The free piston of a hand-held air hammer flies forward in a 20.5 mm bore, hits a chisel's end with about 5 J some 75 times a second, and is blown back. Measured forward from the bore's rear stop, exhaust ports open into the bore from 28.7 to 34.5 mm, a return port lies from 51.5 to 61.5 mm, the chisel's end is at 69.5 mm, and a 45° shoulder leads down to a 14.8 mm throat that starts at 76.5 mm, its corner rounded to 2.5 mm. The stroke to the chisel is 40 mm, the exhaust must be fully open by then, and when the chisel is missing the piston must trap air ahead of it before it meets the shoulder; there are no rings, only oiled air, and 3,000 are needed a year.

A 40 mm stroke in 69.5 mm leaves a piston 29.5 mm long. Its rear face is then 5.5 mm past the exhaust ports when it strikes. The mass is about 65 g, so 5 J means roughly 12 m/s.

The face must be hard and the body must not crack, so I use 16MnCr5 with a 1 mm case at 58 HRC on a softer core. It is turned, hardened and ground. The body is 20.47 mm, and its 0.03 mm of clearance seals with oil.

The nose is a striker 14.72 mm across and 7 mm long. It enters the throat with 0.08 mm of play and traps air round it when no chisel is there. A 45° cone behind it matches the shoulder, so a hard idle blow lands on a face and not an edge. The striker's root has a 2 mm radius against fatigue, and both ends are chamfered.

The model, in CadQuery:

```python
"""Piston, with the striker's tip on z = 0 and the rear face at +z.

NOSE_X (the barrel's front end) and REAR_X (the bore's rear stop) are measured
rearward from a point 15.5 mm ahead of that stop, not forward from the stop.
"""

import cadquery as cq

NOSE_X = -104
REAR_X = 15.5
BORE_D = 20.5
THROAT_D = 14.8
SHANK_L = 50
STROKE, PISTON_D, STRIKER_D, STRIKER_L, STRIKER_R = 40, BORE_D - 0.03, THROAT_D - 0.08, 7, 2
IMPACT_X = NOSE_X + SHANK_L
PISTON_L = REAR_X - STROKE - IMPACT_X

PISTON = [(STRIKER_D - 1, 0), (STRIKER_D, 0.5), (STRIKER_D, STRIKER_L), (PISTON_D, STRIKER_L + (PISTON_D - STRIKER_D) / 2), (PISTON_D, PISTON_L - 0.5), (PISTON_D - 1, PISTON_L)]

piston = (
    cq.Workplane("XZ")
    .polyline([(d / 2, z) for d, z in [(0, 0), *PISTON, (0, PISTON_L)]])
    .close()
    .revolve(360, (0, 0, 0), (0, 1, 0))
    .edges("%CIRCLE")
    .edges(cq.selectors.NearestToPointSelector((0, 0, STRIKER_L)))
    .fillet(STRIKER_R)
)

result = piston
```
